At each end of its track a travelling robot runs against two hydraulic shock absorbers. Design the piece that holds one absorber to the track's end plate.

The datum is midway between the two lower threads in that plate. The plate has four M10 threads, at 22 mm to either side, at heights 0 and 90 mm. Its face reaches from 161 mm below the datum to 131 mm above. The absorber's axis is square to the plate, on the centre line, 250 mm up. Its body is threaded M33 x 1.5 and clamped by a lock nut on each side, 38 mm across flats.

The robot pushes the absorber away from the plate, with 6.2 kN on average over the stroke; allow 8 kN. This happens only in a fault. Indoors, painted with the track. 40 a year.

The absorber stands 160 mm above the upper screws, so the piece is a cantilever, and a plain thick plate is the simplest one. It is laser-cut from 25 mm S355, 100 wide and 305 high with rounded corners, and its screw holes are drilled in a jig.

The weakest section is at the upper screws, where two 11 mm holes leave 78 mm of width. There 8,000 N x 160 mm over 78 x 25² / 6 gives 158 MPa, less than half of the yield strength.

The push tilts the plate about its lower edge, which reaches 25 mm below the lower screws. With about 120 mm of effective lever to the upper pair, those two screws share some 18 kN.

The absorber's hole is 34 mm, so the threaded body slides in and its two nuts set its place.

The part in FreeCAD (millimetres):

```python
"""End stop, drawn lying flat: Y is up, and Z points away from the track's end plate, which it touches at Z = 0.

The origin is in the middle of the lower edge, 25 below the datum between the lower threads.
"""

import FreeCAD as App
import Part
from FreeCAD import Vector

CLEAR = {3: 3.4, 4: 4.5, 5: 5.5, 6: 6.6, 8: 9, 10: 11, 12: 13.5, 14: 15.5}
STOP_T = 25
STOP_W = 100
STOP_H = 305
STOP_HOLES = [(x, z) for x in (-22, 22) for z in (25, 115)]
DAMPER_AT = (0, 275)
DAMPER_HOLE = 34


def drilled(shape, places, d, depth):
    """Holes from the top face down."""
    holes = [Part.makeCylinder(d / 2, depth, Vector(x, y, STOP_T - depth)) for x, y in places]
    return shape.cut(holes)


stop = Part.makeBox(STOP_W, STOP_H, STOP_T, Vector(-STOP_W / 2, 0, 0))
corners = [e for e in stop.Edges if e.BoundBox.ZLength > STOP_T / 2]
stop = stop.makeFillet(15, corners)
stop = drilled(stop, [DAMPER_AT], DAMPER_HOLE, STOP_T)
stop = drilled(stop, STOP_HOLES, CLEAR[10], STOP_T)

result = stop
Part.show(result)
```
